Carry a spray gun and its paint regulator on a robot's tool flange. Origin: the flange's centre on its face, z outward.

- Flange: ISO 9409-1-31.5-4-M5, with a 20 mm pilot bore, four M5 threads on 31.5 mm at 45 degrees, and a 5 mm pin standing out 6 mm at x = 15.75.
- Gun: 0.44 kg, on a round bar of 12 mm. The bar runs along x at y = 8, z = 9, from x = 24 outward. The gun's axis is at x = 219. The bar must be adjustable and removable.
- Regulator: 0.3 kg, 50 mm across, with an M8 stud 10 mm long. It points along x at y = -28, z = 9, and its base stands at x = 52.
- Gun and holder must be earthed through an M4 ring terminal.
- Paint mist and solvent. The flange turns at up to 500 degrees a second.
- 300 a year.

One plate, 18 mm thick, holds everything. It is milled from 6061 flat bar in four set-ups. At 300 a year that needs no tooling, and the metal is light at the end of the arm.

A 3 mm spigot of 19.97 mm centres it in the pilot bore. The pin only sets the angle, so it enters a slot of 5 × 6 mm that runs radially, and does not fight the spigot. The four M5 heads are sunk 1 mm below the outer face, z = 18.

The bar slides into a 12 mm bore, 28 mm deep, and an M6 set screw through the 8 mm side wall clamps it. The gun's weight bends the bar at the holder's mouth with 0.44 × 9.81 × 0.167 = 0.7 N·m. The regulator screws into the same front face, with 5 mm between its body and the bar.

The outline is cut back to what these seats need, with rounded corners for wiping. The aluminium stays bare, so threads, seats and the earth terminal's land conduct.

The model, in build123d:

```python
"""Gun holder."""

from dataclasses import dataclass, replace
from math import ceil, cos, radians, sin, tan
from build123d import *

DRAFT = 1.5
FOOT_SPOT_Z = 20
PLAY = 0.03


def polar(r, angle):
    return r * cos(radians(angle)), r * sin(radians(angle))


def ring(d, count, start=0.0):
    """Places on a bolt circle."""
    return tuple(polar(d / 2, start + 360 * k / count) for k in range(count))


def seat(origin, out, x=(1, 0, 0)):
    """A face that something is fitted to; its z points out of the metal."""
    return Location(Plane(origin, x_dir=x, z_dir=out))


X = Vector(1, 0, 0)
Y = Vector(0, 1, 0)


def outline(*corners):
    """A polygon through (x, y) or, with a round corner, (x, y, radius)."""
    if sum(a[0] * b[1] - a[1] * b[0] for a, b in zip(corners, corners[1:] + corners[:1])) < 0:
        corners = corners[::-1]
    with BuildSketch() as sketch:
        Polygon(*(c[:2] for c in corners), align=None)
        for x, y, r in (c for c in corners if len(c) == 3):
            fillet(sketch.vertices().sort_by_distance((x, y, 0))[0], r)
    return sketch.sketch


def drawn(sketch, height, draft=DRAFT, edge=0, plane=Plane.XY):
    """A drafted extrusion from a plane, with its far edge rounded."""
    with BuildPart() as part:
        with BuildSketch():
            add(sketch)
        extrude(amount=abs(height), taper=draft)
        if edge:
            fillet(part.faces().sort_by(Axis.Z)[-1].edges(), edge)
        if height < 0:
            mirror(about=Plane.XY, mode=Mode.REPLACE)
    return plane * part.part.solid()


def turned(*corners, at=Location()):
    """A solid of revolution about z from corners (r, z)."""
    with BuildPart() as part:
        with BuildSketch(Plane.XZ):
            add(outline(*corners))
        revolve(axis=Axis.Z)
    return at * part.part.solid()


def rod(d, z0, z1, at=Location()):
    return at * Solid.make_cylinder(d / 2, abs(z1 - z0), Plane.XY.offset(min(z0, z1)))


def cut(*solids):
    add(list(solids), mode=Mode.SUBTRACT)


def dowel_slot(spot, depth):
    """It runs along x, in a piece's underside."""
    with BuildSketch() as sketch:
        with Locations(spot):
            SlotOverall(DOWEL_SLOT, DOWEL_D)
    return drawn(sketch.sketch, depth, 0)


METRIC = {3: (0.5, 3.4, 5.5, 2.5), 4: (0.7, 4.5, 7, 3), 5: (0.8, 5.5, 8.5, 4), 6: (1, 6.6, 10, 5), 8: (1.25, 9, 13, 6), 10: (1.5, 11, 16, 8),
          12: (1.75, 13.5, 18, 10), 16: (2, 18, 24, 14)}
COUNTERSINK = 2.25  # times the screw's size


@dataclass(frozen=True)
class Screws:
    """A pattern of screws or studs. `at` is the tapped face, grip the way from there to the heads, through the wall if the holes are open."""
    size: int
    length: float
    grip: float
    spots: tuple
    at: Location
    through: float = 0
    fine: float = 0

    @property
    def pitch(self):
        return self.fine or METRIC[self.size][0]

    @property
    def clearance(self):
        return METRIC[self.size][1]

    @property
    def depth(self):
        return self.through or ceil(self.length - self.grip + 1.5 * self.pitch)

    @property
    def drill_depth(self):
        return self.depth + 2 * self.pitch

    def places(self, at=None):
        return [(self.at if at is None else at) * Pos(*spot[:2]) for spot in self.spots]

    def heads(self):
        return [place * Pos(Z=self.grip) for place in self.places()]

    def tapped(self, at=None):
        r, core = self.size / 2, (self.size - self.pitch) / 2
        end = ((0, -self.depth),) if self.through else ((core, -self.depth), (core, -self.drill_depth), (0, -self.drill_depth - core * tan(radians(20))))
        hole = turned((0, 0.01), (r, 0.01), (r, -self.depth), *end)
        return [place * hole for place in self.places(at)]

    def passages(self, at=None, counterbore=0):
        """Clearance holes, with a counterbore of that height for the heads."""
        head = (METRIC[self.size][2] + 1) / 2
        top = ((head, self.grip), (head, self.grip + counterbore)) if counterbore else ()
        hole = turned((0, -1), (self.clearance / 2, -1), (self.clearance / 2, self.grip), *top, (0, self.grip + counterbore))
        return [place * hole for place in self.places(at)]

    def countersunk(self, at=None):
        """Clearance holes for ISO 10642 heads."""
        r, head = self.clearance / 2, COUNTERSINK * self.size / 2
        hole = turned((0, -1), (r, -1), (r, self.grip - head + r), (head, self.grip), (0, self.grip))
        return [place * hole for place in self.places(at)]

    def threads(self, at=None):
        return [{"male": False, "d": self.size, "pitch": self.pitch, "from": list(p.position), "to": list((p * Pos(Z=-self.depth)).position)} for p in self.places(at)]

    def half_blind(self):
        """Two patterns, for where the first two holes end in a wall."""
        return replace(self, spots=self.spots[:2], through=0), replace(self, spots=self.spots[2:])

    def stud(self):
        return [{"male": True, "d": self.size, "pitch": self.pitch, "from": [0, 0, 0], "to": [0, 0, -self.length]}]


HERE = Location()
CENTRE = ((0, 0),)
HOLDER_T = 18
HOLDER_SPIGOT = 3
DOWEL_D = 5
DOWEL_DEPTH = 6.2
ROD_D = 12
ROD_Y = 8
ROD_START = 24
ROD_DROP = 195
GUN_TOP = 26
DOWEL_SLOT = 6  # the dowel that only clocks a piece stands in a slot, which points at the other dowel or the pilot
TOOL_SCREWS = Screws(5, 20, 12, ring(31.5, 4, 45), HERE)  # ISO 9409-1-31.5-4-M5
TOOL_PILOT, TOOL_DOWEL = (20, 5), (15.75, 0)
ROD_SCREW = Screws(6, 8, 0, CENTRE, seat((38, ROD_Y + ROD_D / 2 + 8, HOLDER_T / 2), Y), 9)
REGULATOR_STUD = Screws(8, 10, 0, CENTRE, seat((52, -28, HOLDER_T / 2), X, Y))
ROD_SEAT = Pos(0, ROD_Y, HOLDER_T / 2)
LUG_T = 0.8
FOOT_EARTH, FOREARM_EARTH, HOLDER_EARTH, GUN_EARTH = (Screws(4, 6, LUG_T, (spot,), Pos(Z=z)) for spot, z in (
    ((105, 160, 180), FOOT_SPOT_Z), ((296, 36, 90), 203), ((40, -8, 0), HOLDER_T), ((0, 0, 180), GUN_TOP)))


def holder_outline():
    front, left = REGULATOR_STUD.at.position.X, ROD_SCREW.at.position.Y
    return outline((front, -2 * left, 4), (front, left, 4), (-left, left, 20), (-left, -left, 20), (left, -2 * left, 10))


with BuildPart() as part:
    extrude(holder_outline(), amount=HOLDER_T)
    add(rod(TOOL_PILOT[0] - PLAY, -HOLDER_SPIGOT, 0))
    cut(rod(ROD_D, ROD_START, ROD_DROP, ROD_SEAT * seat((0, 0, 0), X, Y)))
    cut(*TOOL_SCREWS.passages(counterbore=HOLDER_T), dowel_slot(TOOL_DOWEL, DOWEL_DEPTH), *ROD_SCREW.tapped(), *REGULATOR_STUD.tapped(), *HOLDER_EARTH.tapped())

result = part.part
```
